Design the chassis floor of an indoor delivery robot, 2,000 a year. Datum: midway between the drive wheels, x across, y along.

The wheels, 165 × 45 mm, stand at x ±165, their axle 51.5 mm above the plate's top, with 12 mm of travel each way. Four castors at (±100, ±156) sweep 120 mm circles through the plate and come out downward. So does the battery, 110 × 163 mm and 4.2 kg, whose plug needs room to x −92 between y 26 and 54. Its hatch takes M5 at (±40, ±93).

M5 screws from below hold wheel posts at (±118, ±40) and frame feet at (±66, ±68), (±90, ±68) and (±8, ±193). Axle screws at x 110 and 126, y ±14, both sides, must be reachable. The bumper, an oval 402 × 490 mm inside, takes M4 at (±26, ±222) and (±175, ±90). Sensors look down through 8 mm noses at (±173, −130) and (0, ±221), held by M3 at (±173, −115), (15, −221) and (−15, 221). Each wheel can push with 170 N.

Almost everything here is an opening or a hole in one plane, so the plate is laser-cut from 3 mm S235 and zinc plated. It measures 380 × 460 mm with 140 mm corners, which follow the oval bumper.

The castor wells are 122 mm across, 1 mm clear of the sweep all round. They break out through the plate's corners, where the points are rounded to 4 mm. The wheel notches start at x 138.5, 4 mm inside the tyre, and are 158 mm long; at full droop the tyre is 145 mm long at this height. A narrower slot runs in to x 100 and gives a driver the axle screws.

The battery opening is 112 × 165 mm with a side bay for the plug. Hatch and bumper screws get press-in nuts, since 3 mm holds fewer than five threads of M4 or M5. The sensors' small M3 screws are tapped straight into the plate.

CAD program (build123d, mm):

```python
"""Bottom plate."""

import math
from build123d import *

DRAFT = 1.5
PLATE_T = 3
BOTTOM_Z, BOTTOM_PLATE = 28, (380, 460, 140)
FRAME_Z = BOTTOM_Z + PLATE_T
BRIDGE_SCREW_X = (-90, -66, 66, 90)
BATTERY = (110, 163, 144)
PLUG_WAY = (92, 28)
BATTERY_PLUG_Y = 40
WHEEL_W = 45
TRACK = 330
CARRIER_X = 118
CARRIER = (32, 108, 72)
AXLE_SCREW_PITCH = (16, 28)
GUIDE_Y = 40
CASTOR_WELL = 122


def corners(x, y, about=(0, 0)):
    return [(about[0] + i * x, about[1] + j * y) for j in (-1, 1) for i in (-1, 1)]


CASTORS = corners(100, 156)
GUIDES, SPRINGS = ([(s * CARRIER_X, y) for s in (-1, 1) for y in ys] for ys in ((-GUIDE_Y, GUIDE_Y), (0,)))
TAB_SCREWS, FOOT_SCREWS = ([(x, y) for y in (-68, 68) for x in xs] for xs in ((-115, -75, 75, 115), BRIDGE_SCREW_X))
LEG_SCREWS, BUMPER_SCREWS = corners(8, 193), corners(26, 222) + corners(175, 90)
FLOOR_SENSORS = [Location((x, y, FRAME_Z), (0, 0, turn)) for x, y, turn in ((-173, -130, 90), (0, -221, 0), (173, -130, 90), (0, 221, 180))]
FLOOR_SENSOR_EAR = 15
HATCH_SCREWS = corners(40, 93)
CLEAR = {3: 3.4, 4: 4.5, 5: 5.5, 6: 6.6, 8: 9}  # clearance holes; tapped holes are drawn at the thread's diameter
CLINCH = {3: 4.2, 4: 5.4, 5: 6.4}
CUT = Mode.SUBTRACT


def lean(height, angle=DRAFT):
    return abs(height) * math.tan(math.radians(angle))


def rounds(points, d, height, plane=Plane.XY, mode=Mode.ADD, taper=0):
    with BuildSketch(plane) as circles:
        with Locations(*points):
            Circle(d / 2)
    if taper:
        way = plane.z_dir * math.copysign(1, height)
        add([Solid.make_cone(d / 2, d / 2 - lean(height, taper), abs(height), Plane(f.center(), z_dir=way)) for f in circles.sketch.faces()], mode=mode)
    else:
        extrude(circles.sketch, height, mode=mode)


def holes(points, d, depth, plane=Plane.XY, taper=0):
    rounds(points, d, depth, plane, CUT, taper)


def spot(place, x=0, y=0):
    point = (place * Location((x, y, 0))).position
    return point.X, point.Y


SENSOR_SCREWS = [spot(p, FLOOR_SENSOR_EAR) for p in FLOOR_SENSORS]


def battery_way(wide, long, grow, corner):
    """The battery's outline with the bay for its plug."""
    reach, across_plug = PLUG_WAY
    with BuildSketch() as way:
        RectangleRounded(wide, long, corner)
        with Locations((0, BATTERY_PLUG_Y)):
            Rectangle(reach + grow, across_plug + 2 * grow, align=(Align.MAX, Align.CENTER))
        fillet([v for v in way.vertices() if abs(v.Y - BATTERY_PLUG_Y) < across_plug], 6)
    return way.sketch


with BuildPart() as plate:
    with BuildSketch() as outline:
        RectangleRounded(*BOTTOM_PLATE)
        with Locations(*CASTORS):
            Circle(CASTOR_WELL / 2, mode=CUT)
        fillet([v for v in outline.vertices() if abs(v.Y) > CASTORS[-1][1] + 1 and abs(math.dist((abs(v.X), abs(v.Y)), CASTORS[-1]) - CASTOR_WELL / 2) < 0.01], 4)
        with GridLocations(TRACK + WHEEL_W, 0, 2, 1):
            RectangleRounded(2 * WHEEL_W + 8, 158, 6, mode=CUT)
            RectangleRounded(TRACK + WHEEL_W - 2 * CARRIER_X + CARRIER[0] + 4, AXLE_SCREW_PITCH[1] + 10, 6, mode=CUT)
    extrude(amount=PLATE_T)
    extrude(battery_way(BATTERY[0] + 2, BATTERY[1] + 2, 0, 4), PLATE_T, mode=CUT)
    holes(GUIDES + FOOT_SCREWS + LEG_SCREWS, CLEAR[5], PLATE_T)
    holes([spot(p) for p in FLOOR_SENSORS], 8.4, PLATE_T)
    holes(HATCH_SCREWS, CLINCH[5], PLATE_T)
    holes(BUMPER_SCREWS, CLINCH[4], PLATE_T)
    holes(SENSOR_SCREWS, 3, PLATE_T)

result = plate.part
```
